Each free front wheel of a walk-behind lifter runs on two 6205 ball bearings (25 × 52 × 15 mm) on a 25 mm axle stub. Inside the wheel a 9 mm wide shoulder with a 46 mm bore keeps the two outer rings apart. Something must keep the inner rings apart by the same distance while an M10 end screw clamps them with up to 25 kN. The inner rings are about 33 mm in outside diameter at their faces. 300 a year.

If the inner rings could move closer than the outer ones, the end screw would load the balls sideways. The piece is therefore a ring exactly as long as the wheel's shoulder: 9 mm.

The bore is 25.3 mm, so it slips over the 25 mm stub without guiding anything. The outside is 32 mm: it bears on the inner rings only, and stays 7 mm clear of the wheel's bore all round. Small 0.3 mm chamfers leave about 247 mm² of end face. The inner rings' bore edges are rounded by 1 to 1.5 mm, so they touch only 159 to 202 mm² of it, and 25 kN presses it with up to 158 MPa. Mild steel, which yields at 235 MPa, carries that.

It is turned from bar and parted off, which gives both faces parallel. Zinc plating keeps rust out of the hub.

CAD program (build123d, mm):

```python
"""Wheel spacer."""

from build123d import *

Z = Vector(0, 0, 1)
STUB_D = 25
WHEEL_SPACER_L = 9


def at(x, y, z, way=Z, across=None):
    """A place whose z axis points along way."""
    return Plane((x, y, z), x_dir=across, z_dir=way).location


UP_FROM = (Align.CENTER, Align.CENTER, Align.MIN)


def boss(d, length, start=(0, 0, 0), way=Z, mode=Mode.ADD):
    with Locations(at(*start, way)):
        Cylinder(d / 2, length, align=UP_FROM, mode=mode)


def bore(d, depth, start=(0, 0, 0), way=Z):
    boss(d, depth, start, way, Mode.SUBTRACT)


def break_ends(part, size):
    """A lead-in on each round edge of both end faces."""
    rims = part.edges().filter_by(GeomType.CIRCLE).group_by(Axis.Z)
    chamfer(rims[0] + rims[-1], size)


with BuildPart() as part:
    boss(32, WHEEL_SPACER_L)
    bore(STUB_D + 0.3, WHEEL_SPACER_L)
    break_ends(part, 0.3)

result = part.part
```
